Under the nose of a lifting arm, a coiled air hose hangs round two ropes, and a plate must close its top and hold its end. The datum is the point midway between the ropes, with x along the arm. The ropes pass at 23 mm to each side, each through a plastic guide with a 21.8 mm body and a 25.8 × 1.9 mm rim on top. The arm's flat underside has M5 threads at x = -45 mm, 28 mm to each side. The coil measures 130 mm over its turns; its end clip takes an M4 screw 47 mm to the right. Loads are the half-kilogram hose, its light spring pull, and ropes drawn aside by the operator.

Most of this plate is a flat outline, so it is a laser-cut disc. At 128 mm it covers the coil to within 1 mm of its outer edge.

Four millimetres of thickness does two jobs. The top face is milled 2 mm deep round each rope hole, so the guide's rim lies 0.1 mm below the face and is trapped against the arm, and 2 mm remains beneath to carry it. The guides therefore need no screws of their own and come out with the plate. The same thickness gives the M4 clip screw about five turns of thread, so no nut is needed between plate and arm.

Two 5.5 mm holes take the screws into the arm. Stainless steel needs no paint, which the moving hose would rub off. Tumbling takes the sharpness off the edges that the hose and hands touch.

The part in OpenSCAD (millimetres):

```openscad
// Coil roof.

$fn = 192;

CLEAR_5 = 5.5;
B6001 = [12, 28, 8];
SHIM_ROOM = 2;
SHEAVE_MID = B6001[2] / 2;
ANCHOR_ROOM = 7;
STACK = B6001[2] + SHIM_ROOM;
NOSE_SEATS = [ANCHOR_ROOM + SHIM_ROOM, ANCHOR_ROOM + SHIM_ROOM + STACK];
ROPE_Y = NOSE_SEATS[1] + SHEAVE_MID;
FAIRLEAD_D = 22;
FAIRLEAD_RIM = [26, 2];
COIL_D = 120;
DISH_D = 128;
DISH_T = 4;
COIL_SCREW = [-45, 28];
CLIP_SCREW = 13;
CLIP_HOLE_D = 4;
BOTH = [-1, 1];
eps = 0.01;

COIL_SCREWS = [for (k = BOTH) [COIL_SCREW[0], k * COIL_SCREW[1]]];
ROOF_CLIP = [0, CLIP_SCREW - COIL_D / 2];
ROOF_ROPES = [for (k = BOTH) [0, k * ROPE_Y]];

module holes(d, places) {
    for (p = places)
        translate(p) circle(d = d);
}

module coil_roof_outline() {
    difference() {
        circle(d = DISH_D);
        holes(CLEAR_5, COIL_SCREWS);
        holes(FAIRLEAD_D, ROOF_ROPES);
        holes(CLIP_HOLE_D, [ROOF_CLIP]);
    }
}

difference() {
    linear_extrude(DISH_T) coil_roof_outline();
    translate([0, 0, DISH_T - FAIRLEAD_RIM[1]])
        linear_extrude(FAIRLEAD_RIM[1] + eps)
            holes(FAIRLEAD_RIM[0], ROOF_ROPES);
}
```
